Background: the rigid body of a mower's drive wheel, between a metal hub and a soft tyre. z = 0 is the hub's face, and z points outward.

- Hub: centring ring 19.2 mm across and 2.5 high; three M4 threads on a 34 mm circle, for 10 mm screws.
- Tyre: bonded on a drum of 81 mm radius, from z = -28 to 20.
- Cap: 70 mm across, outer face at z = 22. Three legs, 11.4 mm wide, hook outward under a ledge at z = 11, at 60, 180 and 300°. Three feet stand at z = 3.
- Trim ring on the face at z = 20: three 5.8 mm pegs on a 68 mm radius at 0, 120 and 240°, reaching z = 11, with 2.9 mm screws from behind.
- Up to 118 N radially and 6 N m.
- Sun, water, fertiliser.
- 200,000 a year.

Glass-filled polypropylene resists water and fertiliser, and a polypropylene-compatible soft tyre can bond to it in the mould. The grade must be UV-stabilised, since plain polypropylene turns brittle in the sun. The body is injection moulded with 3 mm walls, 2.6 mm round the central well.

The drum reaches inward from the outer face, so the tyre's middle lies only 4 mm from the hub's face and the load hardly tilts the web. Six ribs tie the drum to the central well. The drum tapers by 0.6 mm in radius so that it leaves the mould.

The web is 4 mm thick under the screws. At 6 N m each 4 mm screw presses 118 N on 4 × 4 mm of hole wall, about 7.4 MPa.

The mould's core reaches through three windows in the web and forms the cap's ledges from behind, so no slides are needed. Three wells take the trim ring's pegs, with 3.2 mm holes for their screws.

The part in FreeCAD (millimetres):

```python
"""Wheel."""

import math
import FreeCAD as App
import Part
from FreeCAD import Vector

WALL = 3
DRAFT = math.tan(math.radians(1))
SLIGHT = math.tan(math.radians(0.6))  # draft of ribs, bosses and bores
CORNER_R = WALL / 2
SMALL = (2.9, 2.3, 3.2, 6)
RIM_R = 81
WHEEL_IN = -28
WHEEL_FACE = 20
HUB_PCD = 34
CAP_R = 35
TRIM_PEG_R = 68
ORIGIN, Z_AXIS = Vector(0, 0, 0), Vector(0, 0, 1)


def circle_of(count, pitch_d, start=0):
    return [(pitch_d / 2 * math.cos(a), pitch_d / 2 * math.sin(a)) for a in (math.radians(start + 360 * k / count) for k in range(count))]


def oblong(length, width, x, z, inset=0):
    """A rectangle at height z, centred on (x, 0), its sides moved inward by inset."""
    dx, dy = length / 2 - inset, width / 2 - inset
    return Part.makePolygon([Vector(x + a * dx, b * dy, z) for a, b in ((-1, -1), (1, -1), (1, 1), (-1, 1), (-1, -1))])


def taper(length, width, x, *levels):
    """A drafted body through levels of (z, inset)."""
    return Part.makeLoft([oblong(length, width, x, z, inset) for z, inset in levels], True, True)


def section_of(profile):
    """A half section (r, z) to revolve about z."""
    return Part.Face(Part.makePolygon([Vector(r, 0, z) for r, z in profile + profile[:1]]))


def rounded_section(profile):
    """A half section whose corners may have a radius: (r, z, radius)."""
    points = [Vector(p[0], 0, p[1]) for p in profile]
    bends = []
    for k, p in enumerate(points):
        radius = profile[k][2] if len(profile[k]) > 2 else 0
        if not radius:
            bends.append([p])
            continue
        a = (p - points[k - 1]).normalize()
        b = (points[(k + 1) % len(points)] - p).normalize()
        turn = a.getAngle(b)
        back = radius * math.tan(turn / 2)
        middle = p + (b - a).normalize() * (radius / math.cos(turn / 2) - radius)
        bends.append([p - a * back, middle, p + b * back])
    edges = []
    for bend, following in zip(bends, bends[1:] + bends[:1]):
        if len(bend) > 1:
            edges.append(Part.Arc(*bend).toShape())
        edges.append(Part.LineSegment(bend[-1], following[0]).toShape())
    return Part.Face(Part.Wire(edges))


def turned(profile):
    return section_of(profile).revolve(ORIGIN, Z_AXIS, 360)


def post(x, y, root, tip, d, draft=SLIGHT):
    """A boss or core pin, d across at its tip, that widens toward its root."""
    wide = d / 2 + abs(tip - root) * draft
    return turned([(0, root), (wide, root), (d / 2, tip), (0, tip)]).translated(Vector(x, y, 0))


def pin(x, y, z0, z1, d):
    return Part.makeCylinder(d / 2, abs(z1 - z0), Vector(x, y, min(z0, z1)))


def rib(x0, x1, root, tip, t, draft=SLIGHT):
    """A drafted rib along x from x0 to x1, t thick at its tip."""
    return taper(x1 - x0, t, (x0 + x1) / 2, (root, -abs(tip - root) * draft), (tip, 0))


WEB_T = 4  # the web's thickness under the screws
WHEEL_SPIGOT = 9.6


def barrel(z):
    return RIM_R - DRAFT * 0.7 * (z - WHEEL_IN)


CAP_LEDGE, CAP_LEG_W = 11, 12


def catch_windows():
    return [taper(7, CAP_LEG_W + 2, CAP_R - 0.2, (-2, -0.6), (CAP_LEDGE, 0)).rotated(ORIGIN, Z_AXIS, 60 + 120 * k) for k in range(3)]


top, edge = WHEEL_FACE, WHEEL_IN

# the disc and rim, with the seam of the revolved faces under a rib
body = rounded_section([(WHEEL_SPIGOT + 0.1, 0), (CAP_R + 2.6, 0), (CAP_R + 3, top - 1, CORNER_R), (45, top - 1, CORNER_R), (50, top - 4.5), (66, top - WALL),
                        (barrel(top) - WALL, top - WALL, CORNER_R), (RIM_R - WALL, edge), (RIM_R, edge),
                        (barrel(top), top), (66, top), (51, top - 1.5, CORNER_R), (46, top + 2),
                        (WHEEL_SPIGOT + 0.15, top + 2), (WHEEL_SPIGOT + 0.15, WEB_T)])
wheel = body.rotated(ORIGIN, Z_AXIS, 30).revolve(ORIGIN, Z_AXIS, 360)

# the well for the cap, with its seam in a catch window
well = rounded_section([(0, WEB_T), (22, WEB_T), (24, WALL), (CAP_R + 0.1, WALL, CORNER_R), (CAP_R + 0.5, top + 2), (0, top + 2)])
wheel = wheel.cut(well.rotated(ORIGIN, Z_AXIS, 60).revolve(ORIGIN, Z_AXIS, 360))

spoke = rib(CAP_R + 2, RIM_R - 2, top + 1, 0.5, 1.5).common(
    turned([(0, 0), (RIM_R, 0), (RIM_R, top - 1.5), (51, top - 2.6), (45.5, top + 0.5), (0, top + 0.5)]))
spokes = [spoke.rotated(ORIGIN, Z_AXIS, 30 + 60 * k) for k in range(6)]
pegs = circle_of(3, 2 * TRIM_PEG_R)
wheel = wheel.multiFuse(spokes + [post(x, y, top - 1, top - 11.5, 11) for x, y in pegs]).removeSplitter()

for x, y in pegs:
    wheel = wheel.cut(post(x, y, top + 1, top - 9, SMALL[3] + 0.4)).cut(pin(x, y, 0, top, SMALL[2]))
for tool in catch_windows() + [pin(x, y, -1, 5, 4.4) for x, y in circle_of(3, HUB_PCD)]:
    wheel = wheel.cut(tool)

result = wheel.removeSplitter()
Part.show(result)
```
